A sleeve of 89.96 mm finished diameter slides 30 mm up and down inside this fixed housing and carries a table. Heights count from the housing's foot: at full stroke the sleeve's lower edge is at 31.2 mm, and when closed the table's underside is at 62 mm. It must hold two split guide bands (5.6 × 1.5 mm), about 1,900 N on one, and a wiper ring with a 96.2 mm foot, 2 mm thick. The base below has M6 screws on a 74 mm square, 4 mm dowels 4 mm proud at (44.5, 26.5) and (-26.5, -44.5), and air outlets at (-48, ±18.4) that belong to two G1/8 ports on the -x side. That side also takes an 8 × 3 mm vent filter for 70 litres a minute. Magnetic switches need 7.2 mm round grooves with 5.3 mm mouths on all four sides, and brackets use M5 nuts. Make 1,500 a year, in gritty surroundings.

Eight switch grooves and six T-slots run the full length of the section, so an extrusion die replaces fourteen milling cuts per piece. At 60.5 mm each, 1,500 bodies use about 91 m of 6063-T6 a year. The section is 114 mm across four arms, with R6 bosses around the screws. The port side has no T-slots, which leaves room for the threads.

The lathe cuts the 91 mm bore and, at the top, a 99 mm round neck. The neck carries the upper band's end and the wiper as high as possible while leaving 1.5 mm under the table. The band grooves start at 32.3 and 50.7 mm: the lower one is just above the sleeve's edge at full stroke, so both bands stay covered and as far apart as the height allows.

Below them a 92 mm relief leads air to the vent. Its 6 mm hole carries 70 litres a minute at about 41 m/s. Reamed dowel holes centre the bore on the base.

The model, in build123d:

```python
"""Body. Its foot is at z = 0; names in capitals that end in _Z count from the base's outer face, 8 mm lower."""

from math import atan2, degrees, hypot, radians, tan
from build123d import *

EDGE = 0.5
SMALL_EDGE = 0.3
DRILL_POINT = 140
TAP_RUN = 3  # drilled past a blind thread
PLATE_W = 120
PLATE_T = 8
CLOSED_HEIGHT = 78
SCREW_D = 6
SCREW_PITCH = 1
SCREW_THREAD_DEPTH = 16
BODY_SCREW_PITCH = 74
BODY_W = 114
BODY_L = 55.5
ARM_W = 57
ARM_LEAN = 10
ARM_CORNER_R = 2
BOSS_R = 6
BOSS_ROOT_R = 1
SWITCH_PITCH = 11
SWITCH_MOUTH = 5.3
SWITCH_D = 7.2
SWITCH_CENTRE_DEPTH = 3.7
TSLOT_PITCH = 40
TSLOT_MOUTH = 5.5
TSLOT_LIP = 3
TSLOT_W = 8.4  # takes an ISO 4032 M5 nut, 8 across flats and 4.7 thick
TSLOT_H = 5.2
DIE_R = 0.4
MARK_OFFSET = 12
MARK_DEPTH = 0.5
SLEEVE_D = 90
BODY_BORE = 91
BODY_RELIEF_D = 92  # leads the air under the sleeve to the breather
BODY_RELIEF_Z = 38.8
NECK_D = 99  # turned on the body's end, for the upper band and the wiper
BAND_T = 1.5
BAND_W = 5.6
BAND_END_PLAY = 0.1
BANDS_Z = (40.3, 58.7)  # as far apart as the sleeve covers them at full stroke
WIPER_GROOVE_D = 96
WIPER_RIM_BORE = 93  # the rim that keeps its foot in
WIPER_RIM_T = 1
WIPER_FOOT_T = 2
PORT_PITCH = 38
PORT_Z = 18.5
PORT_THREAD = 9.73
PORT_THREAD_DEPTH = 7.4
PORT_DRILL = 8.8
PORT_DEPTH = 11
BREATHER_Z = 36.5
FILTER_D = 8
FILTER_SEAT_DEPTH = 3.2
BREATHER_HOLE_D = 6  # passes 70 l/min at full speed
BREATHER_DEPTH = 19
PLUG_PITCH = 42
PASSAGE_D = 3
RISER_X = -48
FEED_OFFSET = 8  # from the axis to the inner end of each slanted air passage in the base
CLEAR_ROOM = 1.5  # between the neck and the closed table
DOWEL = (4, 8, 4)
BODY_DOWEL_PLAY = 0.02  # reamed, to centre the bore on the base
DOWEL_END_ROOM = 0.5
BODY_DOWEL_AT = (44.5, 26.5)
REAM_STOCK = 0.2
REAM_RUN = 1  # drilled past a blind reamed seat


def square(pitch):
    return [(x * pitch / 2, y * pitch / 2) for x, y in ((1, 1), (-1, 1), (-1, -1), (1, -1))]


def point_length(diameter, point=DRILL_POINT):
    return diameter / 2 * tan(radians(90 - point / 2))


TABLE_Z = CLOSED_HEIGHT - PLATE_T
NECK_TOP_Z = TABLE_Z - CLEAR_ROOM
BODY_FULL_L = NECK_TOP_Z - PLATE_T
WIPER_GROOVE_W = WIPER_FOOT_T + BAND_END_PLAY
WIPER_Z = NECK_TOP_Z - WIPER_RIM_T - WIPER_GROOVE_W
BAND_GROOVE_D = SLEEVE_D + 2 * BAND_T
BAND_GROOVE_W = BAND_W + BAND_END_PLAY
PASSAGE_SLANT = degrees(atan2(PLUG_PITCH / 2 - FEED_OFFSET, PLATE_W / 2))
RISER_Y = FEED_OFFSET - RISER_X * tan(radians(PASSAGE_SLANT))
EXTEND, RETRACT = SIDES = (1, -1)  # the side of Y on which each air way lies
BODY_SCREWS = square(BODY_SCREW_PITCH)
PORTS = [(side * PORT_PITCH / 2, PORT_Z - PLATE_T) for side in SIDES]  # (y, z) on the body
BREATHER = (RETRACT * PORT_PITCH / 2, BREATHER_Z - PLATE_T)
RISERS = [(RISER_X, side * RISER_Y) for side in SIDES]
BODY_DOWELS = [BODY_DOWEL_AT, (-BODY_DOWEL_AT[1], -BODY_DOWEL_AT[0])]  # the body fits one way only
UP = (Align.CENTER, Align.CENTER, Align.MIN)


def from_below(points, z=0):
    return [Pos(x, y, z) * Rot(180, 0, 0) for x, y in points]


def from_side(x, points):
    return [Pos(x, y, z) * Rot(0, -90, 0) for y, z in points]


def drilling(*steps, mouth=0, point=DRILL_POINT):
    """The room of a hole: (diameter, depth) steps, a chamfered mouth and the drill's point."""
    first, last = steps[0], steps[-1]
    outline = [(0, 1), (first[0] / 2 + mouth + 1, 1), (first[0] / 2, -mouth)] if mouth else [(0, 1), (first[0] / 2, 1)]
    for (diameter, depth), (smaller, _) in zip(steps, steps[1:]):
        outline += [(diameter / 2, -depth), (smaller / 2, -depth)]
    outline += [(last[0] / 2, -last[1]), (0, -last[1] - point_length(last[0], point))]
    with BuildPart(mode=Mode.PRIVATE) as room:
        with BuildSketch(Plane.XZ):
            Polygon(*outline, align=None)
        revolve(axis=Axis.Z)
    return room.part


def screw_thread():
    return drilling((SCREW_D, SCREW_THREAD_DEPTH), (SCREW_D - SCREW_PITCH, SCREW_THREAD_DEPTH + TAP_RUN), mouth=SMALL_EDGE)


def reamed_dowel_hole(dowel, play):
    diameter, _, proud = dowel
    return drilling((diameter + play, proud + DOWEL_END_ROOM), (diameter - REAM_STOCK, proud + DOWEL_END_ROOM + REAM_RUN), mouth=SMALL_EDGE)


def ring(bore, outside, height, z=0):
    with BuildPart(mode=Mode.PRIVATE) as plain:
        with BuildSketch(Plane.XY.offset(z)):
            Circle(outside / 2)
            Circle(bore / 2, mode=Mode.SUBTRACT)
        extrude(amount=height)
    return plain.part


def body_outline():
    """The outside of the extrusion: four arms, four screw bosses, switch grooves and T-slots."""
    face, boss = BODY_W / 2, BODY_SCREW_PITCH / 2 + BOSS_R
    root = ARM_W / 2 + (face - boss) * tan(radians(ARM_LEAN))
    with BuildSketch(mode=Mode.PRIVATE) as outline:
        RectangleRounded(2 * boss, 2 * boss, BOSS_R)
        with PolarLocations(0, 4):
            Polygon((boss, -root), (face, -ARM_W / 2), (face, ARM_W / 2), (boss, root), align=None)
        for corner, radius in (((face, ARM_W / 2), ARM_CORNER_R), ((boss, root), BOSS_ROOT_R)):
            fillet([v for v in outline.vertices() if abs(hypot(v.X, v.Y) - hypot(*corner)) < 0.01], radius)
        rounded = [Vector(v) for v in outline.vertices()]
        # Round grooves for magnetic switches on all four sides
        with PolarLocations(face - SWITCH_CENTRE_DEPTH, 4), GridLocations(0, SWITCH_PITCH, 1, 2):
            Circle(SWITCH_D / 2, mode=Mode.SUBTRACT)
            Rectangle(SWITCH_D, SWITCH_MOUTH, align=(Align.MIN, Align.CENTER), mode=Mode.SUBTRACT)
        # T-slots on the three sides without ports
        with PolarLocations(face - TSLOT_LIP, 3, start_angle=-90, angular_range=270), GridLocations(0, TSLOT_PITCH, 1, 2):
            Rectangle(TSLOT_H, TSLOT_W, align=(Align.MAX, Align.CENTER), mode=Mode.SUBTRACT)
            Rectangle(TSLOT_LIP, TSLOT_MOUTH, align=(Align.MIN, Align.CENTER), mode=Mode.SUBTRACT)
        fillet([v for v in outline.vertices() if Vector(v) not in rounded], DIE_R)
        # A fine V groove along the port side and along the -y side
        with Locations((-face, MARK_OFFSET), (MARK_OFFSET, -face)):
            RegularPolygon(MARK_DEPTH, 4, mode=Mode.SUBTRACT)
    return outline.sketch


relief_r, bore_r, relief_l = BODY_RELIEF_D / 2, BODY_BORE / 2, BODY_RELIEF_Z - PLATE_T
rim_r, wiper_z = WIPER_RIM_BORE / 2, WIPER_Z - PLATE_T
with BuildPart() as body:
    extrude(body_outline(), amount=BODY_L)
    # Neck, and the bore with its relief and the grooves of guide bands and wiper
    Cylinder(NECK_D / 2, BODY_FULL_L, align=UP)
    chamfer(body.edges().group_by(Axis.Z)[-1], SMALL_EDGE)
    with BuildSketch(Plane.XZ):
        Polygon((0, 0), (relief_r + EDGE, 0), (relief_r, EDGE), (relief_r, relief_l), (bore_r, relief_l + EDGE), (bore_r, wiper_z), (rim_r, wiper_z),
                (rim_r, BODY_FULL_L - SMALL_EDGE), (rim_r + SMALL_EDGE, BODY_FULL_L), (0, BODY_FULL_L), align=None)
    revolve(axis=Axis.Z, mode=Mode.SUBTRACT)
    for z in BANDS_Z:
        add(ring(SLEEVE_D, BAND_GROOVE_D, BAND_GROOVE_W, z - PLATE_T), mode=Mode.SUBTRACT)
    add(ring(SLEEVE_D, WIPER_GROOVE_D, WIPER_GROOVE_W, wiper_z), mode=Mode.SUBTRACT)
    # Ports and breather
    with Locations(from_side(-BODY_W / 2, PORTS)):
        add(drilling((PORT_THREAD, PORT_THREAD_DEPTH), (PORT_DRILL, PORT_DEPTH), mouth=SMALL_EDGE), mode=Mode.SUBTRACT)
    with Locations(from_side(-BODY_W / 2, [BREATHER])):
        add(drilling((FILTER_D, FILTER_SEAT_DEPTH), (BREATHER_HOLE_D, BREATHER_DEPTH), mouth=SMALL_EDGE), mode=Mode.SUBTRACT)
    # Base end: threads, dowel holes and the risers to the ports
    with Locations(from_below(BODY_SCREWS)):
        add(screw_thread(), mode=Mode.SUBTRACT)
    with Locations(from_below(BODY_DOWELS)):
        add(reamed_dowel_hole(DOWEL, BODY_DOWEL_PLAY), mode=Mode.SUBTRACT)
    with Locations(from_below(RISERS)):
        add(drilling((PASSAGE_D, PORT_Z - PLATE_T)), mode=Mode.SUBTRACT)

result = body.part
```
